- Carries half a pallet load on a stacker whose legs lie under the forks.
- Datum: the carriage beam's front face, and the floor with forks down.
- Load: 6.87 kN at 600 from the beam.
- Pallet opening: 227 wide, 100 high.
- Directly below: a leg 127 wide with its top at 76.2. A load roller, 85 in diameter and 100 wide, has its axle 651 from the beam and rises to 85. The axle, 20 in diameter, stands out 4.7 from each side of the leg.
- Two ribs, 9.5 thick, lie along the fork's sides inside, and reach 60 below its top at the beam. Fork and ribs are welded to the beam.
- A separate tapered tip, 170 long, makes up the full length of 1150.
- Scraped by wood; paint wears.
- 300 a year.

Only 24 mm lies between the leg's top and the pallet's boards, so a solid fork can't be deep enough. A channel can, because its sides hang down past the leg.

I bend it from 9.53 mm S355: 180 wide, top at 90. That leaves 10 under the boards and 4.3 over the leg. With the ribs inside, 7.4 mm remains on each side of the leg, and 2.7 at the ends of the roller's axle. The sides taper from 60 deep at the root to 40 at 980, where the tip begins.

Root moment is 6.87 kN × 600 = 4.12 kN m. Channel and ribs together have I = 1.17 million mm⁴, so the lower edge sees about 135 MPa.

The roller stands higher than the underside of the top, so a slot of 140 x 104 lets it through. Its ends are fully round, which leaves no corner for a crack. The root's outside is bevelled by 8 at 45°, so that the weld goes right through.

The model, in CadQuery:

```python
"""Fork. Its root is welded right through to the beam, after the ribs; the weld's toes on top are ground.
x = 0 is the beam's front face; z = 0 is the fork's top, 90 above the floor with the forks down."""

import math
import cadquery as cq

T10 = 9.53
T51 = 50.8
WHEELBASE = 1225
FRAME_X = 523
FORK_X = FRAME_X + T51
FORK_L = 1150
FORK_W = 180
FORK_ROOT = 60
FORK_END = 40
FORK_BEND = 14.5
TIP_L = 170
FORK_STRAIGHT = FORK_L - TIP_L
FORK_SLOT = (140, 104)
ROOT_BEVEL = 8
RIB_TOP = -FORK_BEND - T10


def polar(r, angle):
    return r * math.cos(math.radians(angle)), r * math.sin(math.radians(angle))


def root_bevel(body, size, facets):
    """Grinds the end at x = 0 to 45 degrees. Each facet is a turn about x, and the height of the face that then looks up."""
    for turn, face in facets:
        wedge = (
            cq.Workplane("XZ")
            .polyline([(0, face - size), (size + 1, face + 1), (0, face + 1)])
            .close()
            .extrude(FORK_W, both=True)
        )
        body = body.cut(wedge.rotate((0, 0, 0), (1, 0, 0), -turn))
    return body


FORK_FACETS = [(turn, abs(polar(FORK_W / 2 + RIB_TOP, turn)[1]) + polar(RIB_TOP, turn)[0] - RIB_TOP) for turn in range(-90, 91, 45)]

half = FORK_W / 2
inside = (
    cq.Workplane("XY")
    .box(FORK_STRAIGHT, FORK_W - 2 * T10, FORK_ROOT, centered=(False, True, False))
    .translate((0, 0, -T10 - FORK_ROOT))
    .edges("|X and >Z")
    .fillet(FORK_BEND)
)
fork = (
    cq.Workplane("XZ")
    .polyline([(0, 0), (0, -FORK_ROOT), (FORK_STRAIGHT, -FORK_END), (FORK_STRAIGHT, 0)])
    .close()
    .extrude(half, both=True)
    .edges("|X")
    .fillet(FORK_BEND + T10)
    .cut(inside)
)

over = WHEELBASE - FORK_X  # the load roller shows through when the fork is down
slot = cq.Workplane("XY").center(over, 0).slot2D(*FORK_SLOT).extrude(-T10)
fork = fork.cut(slot)

fork = root_bevel(fork, ROOT_BEVEL, FORK_FACETS)

result = fork
```
